A robot's forearm rolls ±160° and must be stopped just beyond that. The part sits on the fixed flange of the roll reducer, round a Ø74 body and inside a Ø96 pocket, under the flange's own twelve M3 screws on Ø84. From that flange's face, the turning forearm begins at height 9. It has a ring groove from radius 37 to 47, with its floor at height 20. In the groove, at radius 43, stands a Ø8 pin with its end at height 9.5 and a Ø20 polyurethane sleeve from height 10 to 20, for which the groove widens to Ø20; at zero roll it is opposite the stop. An overrun brings 10 J, which I put at about 5 kN once the sleeve has given 4 mm. Quantity: 300 a year.

The stop is a ring with one finger that runs in the forearm's groove. The ring is 7 mm thick, Ø75.4 to Ø95, and leaves 2 mm to the forearm. The M3 heads are 3 mm high; on top of the ring they would reach height 10 and strike the pin's end, so they are sunk flush.

The finger is 8 mm across the groove and ends at height 19, 1 mm off its floor. Its flanks are cut along the sleeve's own path, so the sleeve beds in a hollow instead of on an edge. Contact comes at ±161.3°.

At its narrowest the finger is 7.6 mm thick. With 5 kN acting 7.5 mm above the ring, bending gives 5000 × 7.5 / (8 × 7.6² / 6) = about 490 MPa. That needs 42CrMo4, bought already heat-treated.

I turn the ring with a full collar from hollow bar, mill the collar away except for the finger, and black the part. Finger and ring are then one piece, with no joint to work loose.

The part in FreeCAD (millimetres):

```python
"""J4 stop ring."""

import math
import FreeCAD as App
import Part
from FreeCAD import Vector

LEAD_IN = 0.5
CLEAR = {3: 3.4, 4: 4.5, 5: 5.5, 6: 6.6, 8: 9, 10: 11}
HEAD = {3: 5.5, 4: 7, 5: 8.5, 6: 10, 8: 13, 10: 16}
R4_PCD, R4_N, R4_M = 84, 12, 3  # size 20, hollow
STOP_RING = (75.4, 95, 7)
FINGER = (8, 12)
J4_STOP_ANGLE = 161.3
J4_PIN_R = 43
J4_SLEEVE = (20, 10)


def polar(r, angle, z=0):
    return Vector(r * math.cos(math.radians(angle)), r * math.sin(math.radians(angle)), z)


def ring(z, pcd, n, start=0):
    """Points on a bolt circle."""
    return [polar(pcd / 2, start + 360 * k / n, z) for k in range(n)]


def turned(*points):
    """A solid of revolution from (radius, height) points."""
    corners = [Vector(r, 0, z) for r, z in points]
    profile = Part.Face(Part.makePolygon(corners + corners[:1]))
    return profile.revolve(Vector(0, 0, 0), Vector(0, 0, 1), 360)


def clearance(at, m, depth, sunk):
    """A screw hole and its counterbore, down from a point."""
    down = Vector(0, 0, -1)
    return [Part.makeCylinder(CLEAR[m] / 2, depth, at, down),
            Part.makeCylinder((HEAD[m] + (0.5 if m == 3 else 1)) / 2, sunk, at, down)]


def groove(z, r, width, depth, angle):
    """Round the axis, at that mean radius, from -angle to angle, with round ends."""
    inner, outer = r - width / 2, r + width / 2
    end = polar(r, angle, z) + polar(width / 2, angle + 90)
    start = polar(r, -angle, z) + polar(width / 2, -angle - 90)
    arcs = [
        Part.Arc(polar(outer, -angle, z), polar(outer, 0, z), polar(outer, angle, z)),
        Part.Arc(polar(outer, angle, z), end, polar(inner, angle, z)),
        Part.Arc(polar(inner, angle, z), polar(inner, 0, z), polar(inner, -angle, z)),
        Part.Arc(polar(inner, -angle, z), start, polar(outer, -angle, z)),
    ]
    return Part.Face(Part.Wire([arc.toShape() for arc in arcs])).extrude(Vector(0, 0, depth))


_bore, _rim, _face = STOP_RING[0] / 2, STOP_RING[1] / 2, STOP_RING[2]
_outer, FINGER_TIP = _bore + FINGER[0], _face + FINGER[1]
STOP_RING_PROFILE = [(_bore + LEAD_IN, 0), (_rim - LEAD_IN, 0), (_rim, LEAD_IN), (_rim, _face), (_outer, _face), (_outer, FINGER_TIP), (_bore, FINGER_TIP), (_bore, LEAD_IN)]

stop = turned(*STOP_RING_PROFILE)

# all but the finger: the sleeve's own path, so that it beds in the flanks
stop = stop.cut(groove(_face, J4_PIN_R, J4_SLEEVE[0], FINGER[1], J4_STOP_ANGLE)).removeSplitter()

# screws
for at in ring(_face, R4_PCD, R4_N, 180 / R4_N):
    for tool in clearance(at, R4_M, _face, R4_M):
        stop = stop.cut(tool)

result = stop.removeSplitter()
Part.show(result)
```
